We need the lower lid of a micro servo, 500,000 a year, for dry use. Take the middle of its seam as datum, z up. The case above measures 22.9 x 12.2 mm there and has 1.5 mm holes at (±10.25, ±4.9).

Screws of 1.2 x 16 mm go up through (−10.25, −4.9) and (10.25, 4.9). Their tips must reach z = 13.3. The heads are 2 mm across and 0.7 high and may not stand proud. The other two holes are free for locating the lid.

A circuit board 9.8 mm wide runs from x = −10 to 9.6, underside at z = −1.9. Its four corners are cut off by 2 mm at 45°. Its solder stubs reach z = −2.3. Above it the motor, a round can of 10 mm with flats 8 mm apart facing ±x, centred at x = −6.4, comes down to z = −1.1.

Three 0.8 mm wires leave side by side at the +x end, 0.85 apart, directly under the seam. A tug on them must not reach the solder joints. The chassis leaves 5.3 mm below the seam.

The screws set the depth. Tips at z = 13.3 put the underside of the heads at −2.7 and their ends at −3.4. The lid is therefore 3.5 mm deep, with corner reliefs of 0.8 mm that hide the heads. Solid posts carry the clamping force from there to the seam.

It is moulded in PA6 like a shallow tray, with 1 mm walls and floor. The floor lies 0.2 mm below the solder stubs. Over the reliefs the floor steps up to ledges that stay 0.15 mm clear of the board.

Pegs of 1.35 mm, 1.4 mm high with chamfered tips, enter the two free holes and locate the lid.

The wires lie in a notch 0.8 mm deep and 2.7 mm wide at its floor. A ridge 0.2 mm high crosses it, so closing the case presses the ridge into the insulation and takes the tug. The notch widens upward by 4° a side to release from the mould.

The part in build123d (millimetres):

```python
"""Bottom cover. Origin: the middle of the base."""

from build123d import *

OUTPUT_X = 5.2
PIN_CENTRES = 6.6  # output to gear pin
MOTOR_CENTRES = 5  # gear pin to motor
PIN_X = OUTPUT_X - PIN_CENTRES
MOTOR_X = PIN_X - MOTOR_CENTRES
CASE_L, CASE_W = 22.9, 12.2  # at the lower seam, where it is widest
CORNER_R = 0.5
EDGE_R = 0.25
WALL, INNER_R = 1, 0.3
DRAFT = 0.5
CLEAR = 0.15  # between faces that must not meet
LEAD_IN = 0.15
SEAM = 0.1  # the broken edge that marks each seam
LOWER_SEAM = 3.5
DECK_TOP = 13.6
RELIEF_L, RELIEF_H, RELIEF_R = 2.9, 0.8, 1.2
PEG_D, PEG_H = 1.35, 1.4
PINCH_W, PINCH_H = 0.6, 0.2  # the ridge in the notch that grips the lead
SCREW_X, SCREW_Y = 10.25, 4.9
SCREW_HOLE_D = 1.35
POST_R = 1.5
SCREWS = [(-SCREW_X, -SCREW_Y), (SCREW_X, SCREW_Y)]
PEGS = [(-SCREW_X, SCREW_Y), (SCREW_X, -SCREW_Y)]
MOTOR_D = 10
MOTOR_FLATS = 8
MOTOR_CAN_L = 9.2
MOTOR_CAP_L = 1.4
MOTOR_BUSH_H = 0.6
MOTOR_Z = DECK_TOP - MOTOR_BUSH_H  # its front face
BOARD_T = 0.8
BOARD_Z = MOTOR_Z - MOTOR_CAN_L - MOTOR_CAP_L - BOARD_T  # it lies against the motor's cap
WIRE_D = 0.8
NOTCH_W, NOTCH_DRAFT = 2.7, 4
UP = (Align.CENTER, Align.CENTER, Align.MIN)


def level(z):
    return Plane.XY.offset(z)


def edges_at(part, z):
    return part.edges().filter_by(lambda e: abs(e.bounding_box().min.Z - z) + abs(e.bounding_box().max.Z - z) < 1e-3)


def case_outline(inset):
    with BuildSketch() as outline:
        RectangleRounded(CASE_L - 2 * inset, CASE_W - 2 * inset, CORNER_R)
    return outline.sketch


def room_outline(inset, post_r=POST_R):
    """The inside of the case, between its four corner posts."""
    with BuildSketch() as outline:
        Rectangle(CASE_L - 2 * inset, CASE_W - 2 * inset)
        with Locations(SCREWS + PEGS):
            Circle(post_r, mode=Mode.SUBTRACT)
        fillet(outline.vertices(), CORNER_R)
    return outline.sketch


def motor_outline(grow=0):
    with BuildSketch() as outline:
        Circle(MOTOR_D / 2 + grow)
        Rectangle(MOTOR_FLATS + 2 * grow, 2 * MOTOR_D, mode=Mode.INTERSECT)
    return outline.sketch


def notch_outline():
    """The lead's way through the bottom cover's end wall, seen from that end."""
    with BuildSketch() as outline:
        with Locations((0, LOWER_SEAM - WIRE_D)):
            Trapezoid(NOTCH_W, WIRE_D, 90 + NOTCH_DRAFT, align=(Align.CENTER, Align.MIN))
    return outline.sketch


ledge = BOARD_Z - CLEAR
with BuildPart() as cover:
    with BuildSketch(level(LOWER_SEAM).rotated((180, 0, 0))):
        add(case_outline(0))
    extrude(amount=LOWER_SEAM, taper=DRAFT)
    fillet(edges_at(cover, 0), EDGE_R)
    chamfer(edges_at(cover, LOWER_SEAM), SEAM)

    # corner reliefs for the screw heads
    with BuildSketch():
        with GridLocations(CASE_L, CASE_W, 2, 2):
            RectangleRounded(2 * RELIEF_L, 2 * RELIEF_L, RELIEF_R)
    extrude(amount=RELIEF_H, mode=Mode.SUBTRACT)

    # the room for the board; the ledges over the reliefs stay just clear of it
    with BuildSketch(level(WALL)):
        Rectangle(CASE_L - 2 * WALL, CASE_W - 2 * WALL)
        with GridLocations(CASE_L, CASE_W, 2, 2):
            RectangleRounded(2 * (RELIEF_L + RELIEF_H), 2 * (RELIEF_L + RELIEF_H), RELIEF_R + RELIEF_H, mode=Mode.SUBTRACT)
    extrude(amount=ledge - WALL, mode=Mode.SUBTRACT)
    fillet(edges_at(cover, WALL), INNER_R)
    with BuildSketch(level(ledge)):
        add(room_outline(WALL))
        with Locations((MOTOR_X, 0)):
            add(motor_outline(CLEAR))
    extrude(amount=LOWER_SEAM - ledge, mode=Mode.SUBTRACT)

    # the lead's notch; the screws draw its ridge into the insulation
    with BuildSketch(Plane.YZ.offset(CASE_L / 2)):
        add(notch_outline())
    extrude(amount=-WALL, mode=Mode.SUBTRACT)
    with BuildSketch(Plane.XZ):
        with Locations(((CASE_L - WALL) / 2, LOWER_SEAM - WIRE_D)):
            Trapezoid(PINCH_W, PINCH_H, 45, align=(Align.CENTER, Align.MIN))
    extrude(amount=NOTCH_W / 2 + CLEAR, both=True)

    # two pegs locate the cover on the middle case
    with Locations(level(LOWER_SEAM)):
        with Locations(PEGS):
            Cylinder(PEG_D / 2, PEG_H, align=UP)
    chamfer(edges_at(cover, LOWER_SEAM + PEG_H), 2 * LEAD_IN)
    with Locations(SCREWS):
        Cylinder(SCREW_HOLE_D / 2, LOWER_SEAM, align=UP, mode=Mode.SUBTRACT)

result = cover.part
```
